The wire handle on the end of a freezer rack turns in two of these, one over each of its turned-in ends. Datum: the handle's axis, at the middle of the lug.

- The wire is 5 mm thick, lies horizontally against a flat 1 mm stainless 304 wall, and must turn freely through 180 degrees.
- Its straight end runs 8 mm past the datum on one side. On the other, a bend of 7.5 mm centre-line radius starts 4.5 mm from the datum. The handle must not slide out sideways.
- Worst load: 50 N straight out from the wall.
- Behind the wall a shelf flange reaches from 0.25 mm above the axis to 9.75 mm below it.
- Nothing may project more than 9 mm from the wall.
- Service at -80 °C, steam at 121 °C, detergent.
- 4,000 a year.

A strap with a round hump between two flat feet holds the wire against the wall, so the wall is the other half of the bearing. The hump leaves 5.6 mm for the 5 mm wire, enough play for two lugs welded on separately, and stands 6.6 mm off the wall.

It is 1 mm stainless 304, the same as the wall, laser cut and formed in one press hit. The strap is 11 mm wide, so its outer edge meets the wire's bend and stops the handle sliding.

Each foot has one spot weld 12 mm from the axis. The lower 3.5 mm nugget then clears the shelf flange by 0.5 mm and joins only two layers. If the welds held neither bending nor side thrust, the hump's crown would see 25 N × 12 mm / 1.83 mm³, about 164 MPa, below the 205 MPa yield. The 30 mm length gives the electrodes a flat foot.

The part in build123d (millimetres):

```python
"""Lug. Strap over a handle's end; origin on the wall under the hump, +x outward."""

from build123d import *

THICK, THICK_R = 1, 1        # sheet of end walls and lugs, which take the handle's pull, and inside radius of its folds
WELD_D, WELD_DENT = 3.5, 0.1
LUG_WELD_PITCH = 24          # the lower weld clears the middle shelf's flange
LUG_LENGTH = 30
LUG_WIDTH = 11
LUG_BORE = 5.6               # leaves play for two lugs that are welded on apart
SIDES = (-1, 1)


def weld_dents(plane, points):
    """The electrode's dents in the piece being built, on a face that lies in the plane."""
    with Locations(plane), Locations(*points):
        Cylinder(WELD_D / 2, 2 * WELD_DENT, mode=Mode.SUBTRACT)


def lug_section():
    """Two feet and a hump, as (x, z)."""
    mid = THICK / 2
    axis, hump, end = LUG_BORE / 2, LUG_BORE / 2 + mid, LUG_LENGTH / 2
    with BuildSketch() as section:
        with BuildLine():
            FilletPolyline((mid, -end), (mid, -hump), (axis, -hump), radius=THICK_R + mid)
            CenterArc((axis, 0), hump, -90, 180)
            FilletPolyline((axis, hump), (mid, hump), (mid, end), radius=THICK_R + mid)
        trace(line_width=THICK)
    return section.sketch


with BuildPart() as lug:
    extrude(Plane.XZ * lug_section(), LUG_WIDTH / 2, both=True)
    weld_dents(Plane.YZ.offset(THICK), [(0, s * LUG_WELD_PITCH / 2) for s in SIDES])

result = lug.part
```
